A trip lever in a residual-current breaker reaches through a slot in the partition between the arc side and the electronics. This part closes the slot and steadies the lever's far end.

Datum: main shaft's axis and the partition's electronics face, contacts closed; x right, z up, y away from the partition (mm), angles anticlockwise.

- Slot: 3.4 mm wide on radius 8.6, from 232° to 264° between the centres of its round ends. Cover it with the contacts closed and open; the lever turns 21° anticlockwise between the two, and up to 8° further for a moment as it trips and resets.
- Lever's end: 2.4 mm round with a 0.4 mm flat on its right, centred at (-5, -7), y 0.2 to 8.5. Turn with it.
- Run on the 2 mm steel shaft; the next hub starts at y 8.7.
- A 1.5 mm striker hits the lever's end at y 7 with about 16 N. Leave it room.
- Magnet's face: x -10; round the striker, the core's 6.6 mm flange stands out to x -9.2. Circuit board: y 2 to 3, open for x below 3.8, z -12 to 2.8.
- Yearly need: 300,000.

Arc gas must stay off the electronics while the lever moves, so the cover has to travel with it. A 1 mm plate runs 0.2 mm off the partition. Its band is 4.6 mm wide, 0.6 mm over the slot on each side. Between the centres of its round ends it reaches 21° behind the lever's end and 29° ahead, so the slot is covered in both resting positions, with 0.3 mm to spare at its rear end when the contacts are open.

As it trips and resets, the lever can run up to 8° past open for a moment, and the band then bares up to 0.9 mm of the slot's rear end. The band can't simply grow by 8°, because the magnet stands only 0.5 mm from it. Look for soot on the board after the short-circuit tests, before the part is released.

The striker's 16 N at y 7 would tilt a lever held only on the far side of the partition. The shutter's hub therefore runs on the shaft from y 0.2 to 8.5, on both sides of the blow, with a 2.2 mm bore.

A boss grips the lever's end with 0.06 mm of interference, and the flat stops it turning. The boss ends at y 5.5, 0.75 mm short of the striker. A 1.2 mm rib ties it to the hub.

Unfilled PA6 V0 gives a little over the press fit and is flame-retardant beside the arc. Injection moulding forms plate, hub and boss together.

The model, in FreeCAD:

```python
"""Shutter. Pressed on the trip bar as its second bearing, beside the leakage striker; it covers the bar's slot and keeps arc gas off the board.

Here y 0 lies 1 mm off the partition's face: y is the brief's y less 1.
"""

from math import acos, atan2, cos, degrees, dist, hypot, radians, sin, tan

import FreeCAD as App
import Part
from FreeCAD import Vector

DRAFT = 0.5  # walls up to 3 high take no draft
RIB = 1.2
HUB = (-8.5, 62)
THROW = 76
RUN_D = 2.2
SHAFT_BOSS = 4.6
AXLE, CRANK, CRANK_ON = (8, 49), 5.8, -26
LINK_PIN = (1, 10.5)
TRIP_BAR = (-5, -7)
SPIGOT_D = 2.4
SHUTTER_Y = (-0.8, 0.2)
SHUTTER_EYE = 4.5
BAR_END = 7.5

Y_AXIS = Vector(0, 1, 0)


def polar(r, angle, about=(0, 0)):
    return about[0] + r * cos(radians(angle)), about[1] + r * sin(radians(angle))


def bearing(p, about=(0, 0)):
    return degrees(atan2(p[1] - about[1], p[0] - about[0]))


def turned(p, angle, about=(0, 0)):
    return polar(hypot(*p), bearing(p) + angle, about)


def elbow(pivot, arm, crank_pin):
    """The bearing of an arm whose end the link joins to the crank pin."""
    reach = dist(crank_pin, pivot)
    return bearing(crank_pin, pivot) % 360 - degrees(acos((reach**2 + arm**2 - LINK_L**2) / (2 * reach * arm)))


CRANK_PIN, CRANK_PIN_ON = polar(CRANK, CRANK_ON + THROW, HUB), polar(CRANK, CRANK_ON, HUB)
LINK_L = dist(CRANK_PIN_ON, turned(LINK_PIN, 0, AXLE))
OPEN = elbow(AXLE, hypot(*LINK_PIN), CRANK_PIN) - bearing(LINK_PIN)
BAR_R, BAR_SWING = hypot(*TRIP_BAR), OPEN + 8


def at(p, y):
    """The point p of the side view (x, z) at height y."""
    return Vector(p[0], y, p[1])


def line(a, b):
    return Part.LineSegment(at(a, SHUTTER_Y[0]), at(b, SHUTTER_Y[0])).toShape()


def arc(a, b, c):
    return Part.Arc(*[at(p, SHUTTER_Y[0]) for p in (a, b, c)]).toShape()


def boss(centre, tip):
    """A round boss on the plate, drafted toward the tip; its seam points away from the shaft."""
    height = tip - SHUTTER_Y[1]
    cone = Part.makeCone(SHAFT_BOSS / 2, SHAFT_BOSS / 2 - height * tan(radians(DRAFT)), height)
    turn = App.Rotation(Y_AXIS, -bar) * App.Rotation(Vector(1, 0, 0), -90)
    cone.Placement = App.Placement(at(centre, SHUTTER_Y[1]), turn)
    return cone


def spigot(d):
    """The trip bar's end; its flat keys the shutter."""
    x, z = TRIP_BAR
    length = BAR_END - SHUTTER_Y[0]
    pin = Part.makeCylinder(d / 2, length, at(TRIP_BAR, SHUTTER_Y[0]), Y_AXIS)
    flat = Part.makeBox(d / 2 + 0.4, length, 2 * d, Vector(x + d / 2 - 0.4, SHUTTER_Y[0], z - d))
    return pin.cut(flat)


bar = bearing(TRIP_BAR)

# Plate: a sector with round corners, swung about the shaft
r = SHAFT_BOSS / 2
inner, outer = BAR_R - r, BAR_R + r
start, end = bar - OPEN, bar + BAR_SWING
profile = Part.Wire([
    arc(polar(r, end), polar(r, bar + 180), polar(r, start)),
    line(polar(r, start), polar(inner, start)),
    arc(polar(inner, start), polar(r, start - 90, polar(BAR_R, start)), polar(outer, start)),
    arc(polar(outer, start), polar(outer, (start + bar) / 2), polar(outer, bar)),
    arc(polar(outer, bar), polar(outer, (bar + end) / 2), polar(outer, end)),
    arc(polar(outer, end), polar(r, end + 90, polar(BAR_R, end)), polar(inner, end)),
    line(polar(inner, end), polar(r, end)),
])
plate = Part.Face(profile).extrude(Vector(0, SHUTTER_Y[1] - SHUTTER_Y[0], 0))

# Rib from the shaft to the trip bar
root_w = RIB / 2
tip_w = root_w - (SHUTTER_EYE - SHUTTER_Y[1]) * tan(radians(DRAFT))
section = Part.makePolygon([
    at(polar(root_w, bar + 90), SHUTTER_Y[1]),
    at(polar(-root_w, bar + 90), SHUTTER_Y[1]),
    at(polar(-tip_w, bar + 90), SHUTTER_EYE),
    at(polar(tip_w, bar + 90), SHUTTER_EYE),
    at(polar(root_w, bar + 90), SHUTTER_Y[1]),
])
rib = Part.Face(section).extrude(at(TRIP_BAR, 0))

shutter = plate.multiFuse([boss(TRIP_BAR, SHUTTER_EYE), rib, boss((0, 0), BAR_END)]).removeSplitter()

bore = Part.makeCylinder(RUN_D / 2, BAR_END - SHUTTER_Y[0], at((0, 0), SHUTTER_Y[0]), Y_AXIS)
shutter = shutter.cut(bore).cut(spigot(SPIGOT_D - 0.06)).removeSplitter()

result = shutter
Part.show(result)
```
